A racing quadcopter's arms are clamped from above by this plate, which is also the deck for its electronics and camera. Datum: centre of the aircraft, x across, y aft, mm.

1. Four arm roots, 12 wide and at 31.5 degrees to x, lie under it and lead to motors at (±83.0, ±72.2). Each motor lifts 13 N.
2. M3 clamp screws: (±21.2, ±34.3), (±14.8, −30.4), (±7.1, 25.7).
3. Circuit boards stand on M3 screws at (±15.25, ±15.25), put in from below; a smaller pattern at (±10, ±10) must also fit.
4. Two upright camera supports, 2 thick, stand at x ±10.5. Each has a tab 4.2 long and 1.9 deep, centred on y −38, that locates in this plate. Their shoulders must seat flat.
5. Bare solder joints lie close above.
6. Dry, dusty, with hard landings. Yearly need: 1,500.

The deck sits under live solder joints, so the sheet should insulate. Phenolic laminate does, and it routes cleanly at this volume. It gives up crash strength compared with carbon sheet.

I make it 2 mm thick, so that the 1.9 mm tabs stay just inside its lower face. Lugs cover the arm roots out past the outer screws. Lobes round the board screws leave 2.2 mm of wall outside each 3.2 mm hole, and the sides draw in between them to save weight.

At the front, two prongs 5.8 mm wide reach to y −42.5 and carry the camera supports. Their slots are 2.1 x 4.3 mm, which gives the tabs 0.1 mm of play in length and in width. A round cutter can't leave a square corner, so each corner gets a 1.2 mm relief hole. Without it the tab's corners would bind and the shoulders could stand off the deck.

The model, in CadQuery:

```python
"""Middle plate."""

from math import cos, hypot, radians, sin
import cadquery as cq

WHEELBASE, MOTOR_BEARING, ARM_SWEEP = 220, 41, 31.5
MOTOR_X, MOTOR_Y = WHEELBASE / 2 * cos(radians(MOTOR_BEARING)), WHEELBASE / 2 * sin(radians(MOTOR_BEARING))
PLATE = 2
M3_CLEAR = 3.2
ROOT = 12
NUT_AT, FRONT_POST_AT, REAR_POST_AT, LUG_END = 72.5, 80, 89, 66.8  # along the arm, from the motor
NOTCH_R = 8
STACK, SPARE_STACK = 30.5, 20  # standard 30.5 and 20 mm board patterns
WAIST = 15.5
CAMERA = 19
CHEEK_X = (CAMERA + PLATE) / 2
CHEEK_FOOT = 5.8
TAB = 4.2
FOOT_TAB_Y = -38
SLOT_PLAY = 0.1
SLOT_RELIEF = 1.2


def on_arm(inward, aside=0.0):
    """A point of the rear left arm in plan: so far in from the motor, and so far aft of the arm's middle."""
    c, s = cos(radians(ARM_SWEEP)), sin(radians(ARM_SWEEP))
    return MOTOR_X - inward * c - aside * s, MOTOR_Y - inward * s + aside * c


def root_edge(x, side):
    """Where an edge of the arm's root crosses x."""
    return x, on_arm((MOTOR_X - x - side * ROOT / 2 * sin(radians(ARM_SWEEP))) / cos(radians(ARM_SWEEP)), side * ROOT / 2)[1]


def both_sides(x, y):
    return [(x, y), (-x, y)]


def four_ways(x, y):
    return [(x, y), (-x, y), (-x, -y), (x, -y)]


def outline(corners):
    """A closed wire through corners (x, y, radius)."""
    face = cq.Face.makeFromWires(cq.Wire.makePolygon([cq.Vector(x, y, 0) for x, y, _ in corners], close=True))
    for x, y, radius in corners:
        if radius:
            corner = min(face.Vertices(), key=lambda v: hypot(v.X - x, v.Y - y))
            face = face.fillet2D(radius, [corner])
    return face.outerWire()


def symmetric(half):
    return outline(half + [(-x, y, r) for x, y, r in reversed(half) if x])


NUTS = four_ways(*on_arm(NUT_AT))
REAR_POST_X, REAR_POST_Y = on_arm(REAR_POST_AT)
POSTS = both_sides(on_arm(FRONT_POST_AT)[0], -on_arm(FRONT_POST_AT)[1]) + both_sides(REAR_POST_X, REAR_POST_Y)
STACK_HOLES = four_ways(STACK / 2, STACK / 2)
SPARE_HOLES = four_ways(SPARE_STACK / 2, SPARE_STACK / 2)


def slot_reliefs(y):
    """The eight small holes that clear the corners of both cheek slots at y."""
    return [(x + dx, y + dy) for x in (CHEEK_X, -CHEEK_X) for dx, dy in four_ways((PLATE + SLOT_PLAY) / 2, (TAB + SLOT_PLAY) / 2 - 0.5)]


def clamp_outline(lobe, tabs):
    """The plate's outline: four lugs over the arm roots, a lobe round each stack screw and, if tabs is true, the two prongs for the camera supports."""
    edge = STACK / 2 + lobe
    lug = [(*on_arm(LUG_END + 1.2, ROOT / 2), 1.5), (*on_arm(LUG_END - 0.3), 12), (*on_arm(LUG_END + 1.2, -ROOT / 2), 1.5), (*root_edge(WAIST - 0.6, -1), 2)]
    side = [(edge, STACK / 2 + lobe / 2, lobe - 0.5), (edge, STACK / 2 - lobe / 2, lobe - 0.5), (WAIST, STACK / 2 - lobe - 1, 3)]
    rear = lug + side
    front = [(x, -y, r) for x, y, r in reversed(rear)]
    if tabs:
        outer, inner = CHEEK_X + CHEEK_FOOT / 2, CHEEK_X - CHEEK_FOOT / 2
        front += [(outer, -root_edge(outer, 1)[1], 1.2), (outer, -42.5, 1.5), (inner, -42.5, 1.5), (inner, -root_edge(inner, 1)[1], 1.2)]
    return symmetric([(*root_edge(0, 1), NOTCH_R)] + rear + front + [(0, -root_edge(0, 1)[1], NOTCH_R)])


def middle_outline():
    return clamp_outline(3.8, True)


plate = (
    cq.Workplane("XY")
    .add(middle_outline())
    .toPending()
    .extrude(PLATE)
    .pushPoints(NUTS + POSTS + SPARE_HOLES + STACK_HOLES)
    .circle(M3_CLEAR / 2)
    .cutBlind(PLATE)
    .pushPoints(both_sides(CHEEK_X, FOOT_TAB_Y))
    .rect(PLATE + SLOT_PLAY, TAB + SLOT_PLAY)
    .cutBlind(PLATE)
    .pushPoints(slot_reliefs(FOOT_TAB_Y))
    .circle(SLOT_RELIEF / 2)
    .cutBlind(PLATE)
)

result = plate
```
